Two legs of a thumb piano's display stand need tying together at the rear. The tie is out of sight behind the instrument, but should match the stand's dark wood look.

Each leg is 6 mm thick and leans inward by 12°. With the table and the centreline as datums, the legs' mid-planes are 46 mm out at a height of 0.6 mm. At the rear each has a slot 6.2 mm wide, open upward, with its floor 14 mm up along the leg; the leg's top edge there is about 25 mm above the table.

The stand carries 450 g at most. It is put together by hand without tools, and must not fall apart when someone lifts it by this piece. The feet alone should touch the table. It is packed flat, and 20,000 are needed each year.

Nobody sees this piece, so it is a plain, slightly tapered plate: 109 mm wide at the bottom and 103 at the top, before its corners are rounded R1.5. It runs from 4 mm above the table, clear of it, to 25.5, about level with the legs' top edges.

The material is walnut-faced MDF, 6 mm thick to enter the 6.2 mm slots, and laser cut.

Two slots open downward, tilted 12° toward each other. Because they slant opposite ways, the plate can't lift straight off once both legs are in. About 10.5 mm of sheet remains above them.

Each slot is 6.2 wide, with two pairs of small round nubs that leave 5.9 for the 6 mm leg. That 0.1 mm squeeze is light enough to push together by hand, and it holds the leg when the stand is picked up. It only works if the cut follows the batch's measured thickness.

The model, in OpenSCAD:

```openscad
// Stand brace.

$fn = 96;

SHEET = 6;  // walnut-faced MDF
SLOT = 6.2;  // the cut is set to the measured thickness of each batch
// two pairs of round nubs in each slot of a cross plate pinch the leg
NUB_R = 1.5;
NUB_AT = 9;
NUB_PITCH = 5;
SQUEEZE = 0.1;
SEAT_Z = 25.5;
SPLAY = 12;
LEG_X = 46;
PLATE_LOW = 4;
PLATE_END = 54.5;
PLATE_R = 1.5;
SHOULDER = [51.5, 22];
LAP = 14;  // height on the leg at which the slots' ends meet

// One of the two slanted slots of a cross plate.
module leg_slot(side) {
    translate([side * LEG_X, SHEET / 2 * sin(SPLAY)])
        rotate(side * SPLAY)
            difference() {
                translate([-SLOT / 2, 0])
                    square([SLOT, LAP]);
                for (x = [-1, 1], y = [-1, 1])
                    translate([x * (SHEET - SQUEEZE + 2 * NUB_R) / 2, NUB_AT + y * NUB_PITCH / 2])
                        circle(r = NUB_R);
            }
}

module brace() {
    linear_extrude(height = SHEET)
        difference() {
            offset(r = PLATE_R)
                offset(delta = -PLATE_R)
                    polygon([
                        [-PLATE_END, PLATE_LOW],
                        [PLATE_END, PLATE_LOW],
                        [SHOULDER[0], SEAT_Z],
                        [-SHOULDER[0], SEAT_Z]
                    ]);
            for (side = [-1, 1])
                leg_slot(side);
        }
}

brace();
```
